Close the rear of a belt case on an electric cylinder, so that fingers and dust stay out and the belt can be reached for service.

Datum: the lower pulley's axis and the case's rear face.

1. The case is 130 mm wide and reaches from 47.5 mm below the axis to 193 mm above.
2. Its opening is 110 mm wide with 12 mm corners, from 40.5 mm below to 186 mm above. The cover must find its place there by itself.
3. The case has M4 threads 60 mm to each side, 30 mm below and 73 mm above the axis.
4. Two M5 screws come through the case from the front, 56 mm to each side and 184 mm up. They stand 8 mm out of its rear face.
5. Turning screw heads end 3.5 mm inside the rear face.
6. Nothing may stand more than 15 mm behind the case. 300 a year.

The cover carries no drive load, so its screws set the thickness. In 10 mm of metal the M5 screws from the front find 8 mm of thread and stay 2 mm below the outer face. The M4 heads sink 4.5 mm, which leaves 5.5 mm under them. Nothing stands out at the back.

I mill it from 6061-T6 plate and anodise it black. The outline repeats the case's 130 x 240.5 mm, so the edges lie flush.

A raised spigot, 2 mm high, drops into the opening with 0.1 mm of play on each side. It locates the cover before any screw is in and makes a step in the joint against dust. It cannot be much higher, since it already ends 1.5 mm from the turning screw heads. The rear edge and the spigot's edge have 0.5 mm chamfers.

The part in FreeCAD (millimetres):

```python
"""Case cover."""

import FreeCAD as App
import Part
from FreeCAD import Vector

EDGE = 0.5
SPIGOT_PLAY = 0.1
FLANGE_W = 95
CASE_W = 130
CASE_TOP = 193
COVER_T = 10
CASE_R = 2
CASE_SIDE = 10
CASE_RIM = 7
POCKET_R = 12
COVER_SPIGOT = 2
COVER_SCREW, COVER_EDGE, COVER_SCREW_YS = 4, 5, (-30, 73)
COVER_CLEAR, COVER_SINK = 4.5, 8
TOP_SCREW = 5
TOP_SCREW_EDGE = 9


def sunk(d):
    """Depth of a counterbore."""
    return d + (1 if d > 8 else 0.5)


COVER_SPOTS = [(i * (CASE_W / 2 - COVER_EDGE), y) for i in (1, -1) for y in COVER_SCREW_YS]
TOP_SPOTS = [(i * (CASE_W / 2 - TOP_SCREW_EDGE), CASE_TOP - TOP_SCREW_EDGE) for i in (1, -1)]
CASE_BOTTOM = -FLANGE_W / 2


def case_block(z, height, inset=(0, 0), radius=CASE_R):
    """A block with the case's outline, its upright edges rounded."""
    block = Part.makeBox(CASE_W - 2 * inset[0], CASE_TOP - CASE_BOTTOM - 2 * inset[1], height,
                         Vector(-CASE_W / 2 + inset[0], CASE_BOTTOM + inset[1], z))
    upright = [e for e in block.Edges if abs(e.CenterOfMass.z - (z + height / 2)) < 1e-4]
    return block.makeFillet(radius, upright)


def chamfer_at(shape, z):
    """Chamfer the edges that lie at height z."""
    return shape.makeChamfer(EDGE, [e for e in shape.Edges if abs(e.CenterOfMass.z - z) < 1e-4])


def sink(d, depth, spots):
    """Round holes up from the cover's outer face."""
    return [Part.makeCylinder(d / 2, depth, Vector(x, y, -COVER_T)) for x, y in spots]


cover = chamfer_at(case_block(-COVER_T, COVER_T), -COVER_T)
spigot = case_block(0, COVER_SPIGOT, (CASE_SIDE + SPIGOT_PLAY, CASE_RIM + SPIGOT_PLAY), POCKET_R - SPIGOT_PLAY)
spigot = chamfer_at(spigot, COVER_SPIGOT)
part = cover.fuse(spigot).removeSplitter()

holes = sink(COVER_CLEAR, COVER_T, COVER_SPOTS)
holes += sink(COVER_SINK, sunk(COVER_SCREW), COVER_SPOTS)
holes += sink(TOP_SCREW, COVER_T, TOP_SPOTS)
for hole in holes:
    part = part.cut(hole)

result = part.removeSplitter()
Part.show(result)
```
